Job: turn a small gearmotor's rotation into the push that bends a prosthetic thumb. Distances in mm along the axis from the motor's mounting face:
- motor nose ends at 2.7; shaft 2 across, with a flat 0.7 from its centre, from 3.4 to 6.2; the shaft may take no thrust
- thrust ball bearing, bore 4, outside 9, from 2.8 to 6.8; it takes the push toward the motor
- housing: bore 9 down to 8.0, then a clear hole 4.2 across
- nut 6.95 thick, its centre moving from 14.1 (thumb open) to 19.0 (shut)
- push up to 400 N, torque about 75 mN m
- the thumb must stay put under load with the motor off
- greased, not sealed; 200 a year

Holding without current sets the thread. M4 x 0.7 has a lead angle of 3.6°, less than greased threads need to slip, so the screw locks itself. It is turned from 303 stainless, which cuts cleanly and resists damp.

A collar, 6.5 mm across and 1 mm thick, bears on the thrust bearing at 6.8 mm. Above it a 3.97 mm journal slides into the bearing's bore. Below it a 3 mm neck gives the thread a run-out. This is the weakest section, and 400 N on 7.1 mm² is 57 MPa.

The journal's end has a broached socket for the shaft's flat, 2.8 mm deep. It starts at 3.8 mm, so 2.4 mm of the flat drives, with 0.4 mm free at both the shaft's shoulder and its tip. No thrust can reach the gearhead.

The thread runs from 9.4 to 21.3 mm. With the thumb shut, more than 5 mm of it is still in the nut.

The model, in build123d:

```python
"""Thumb spindle. z runs along the axis toward the motor, whose mounting face lies at z = 13.5."""

from build123d import *

PIN = 2
BOND = 0.04
SHAFT_FLAT = 0.7
SHAFT_SHOULDER, NOSE_PILOT, RING_NUT = 3.4, 1.3, (8, 1.5)
SPINDLE_D = 4
RELIEF = 1.6
BEARING_W = 4
BEARING_SEAT = 3.97
THUMB_MOTOR = 13.5
THUMB_SCREW_TIP = -7.8
COLLAR = (6.5, 1)
SHAFT_ROOM = 0.4
THUMB_SOCKET = 2.8
BROACH_PILOT = 1.7
THUMB_SEAT = THUMB_MOTOR - NOSE_PILOT - RING_NUT[1] - BEARING_W
CUT = Mode.SUBTRACT


def bore(at, along, d, depth, tip=False, sink=0):
    """Drills the part being built: flat or with the drill's point, plain or countersunk to a diameter."""
    plane = Plane(origin=at, z_dir=along)
    add(Solid.make_cylinder(d / 2, depth, plane), mode=CUT)
    if tip:
        add(Solid.make_cone(d / 2, 0, 0.3 * d, plane.offset(depth)), mode=CUT)
    if sink:
        add(Solid.make_cone(sink / 2, 0, sink / 2, plane), mode=CUT)


def outline(*corners):
    """A face through corners (x, y) or (x, y, radius)."""
    if sum(a[0] * b[1] - a[1] * b[0] for a, b in zip(corners, corners[1:] + corners[:1])) < 0:
        corners = corners[::-1]
    face = Face(Wire.make_polygon([c[:2] for c in corners]))
    for c in corners:
        if len(c) > 2:
            face = face.fillet_2d(c[2], [face.vertices().sort_by_distance((*c[:2], 0))[0]])
    return face


def flatted(d):
    """The motor shaft's section."""
    with BuildSketch() as sketch:
        Circle(d / 2)
        with Locations((SHAFT_FLAT + (d - PIN) / 2 + 1, 0)):
            Rectangle(2, 4, mode=CUT)
    return sketch.face()


r, top, under = SPINDLE_D / 2, THUMB_MOTOR - SHAFT_SHOULDER - SHAFT_ROOM, THUMB_SEAT - COLLAR[1]
with BuildPart() as spindle:
    with BuildSketch(Plane.XZ):
        add(outline((0, THUMB_SCREW_TIP), (r - 0.5, THUMB_SCREW_TIP), (r, THUMB_SCREW_TIP + 0.5), (r, under - RELIEF), (r - 0.5, under - RELIEF), (r - 0.5, under), (COLLAR[0] / 2, under), (COLLAR[0] / 2, THUMB_SEAT), (BEARING_SEAT / 2, THUMB_SEAT), (BEARING_SEAT / 2, top - 0.3), (r - 0.3, top), (0, top)))
    revolve(axis=Axis.Z)
    with BuildSketch(Plane.XY.offset(top)):
        add(flatted(PIN + BOND))
    extrude(amount=-THUMB_SOCKET, mode=CUT)
    bore(((BROACH_PILOT - PIN) / 2, 0, top), (0, 0, -1), BROACH_PILOT, THUMB_SOCKET + 0.6, tip=True)

result = spindle.part
```
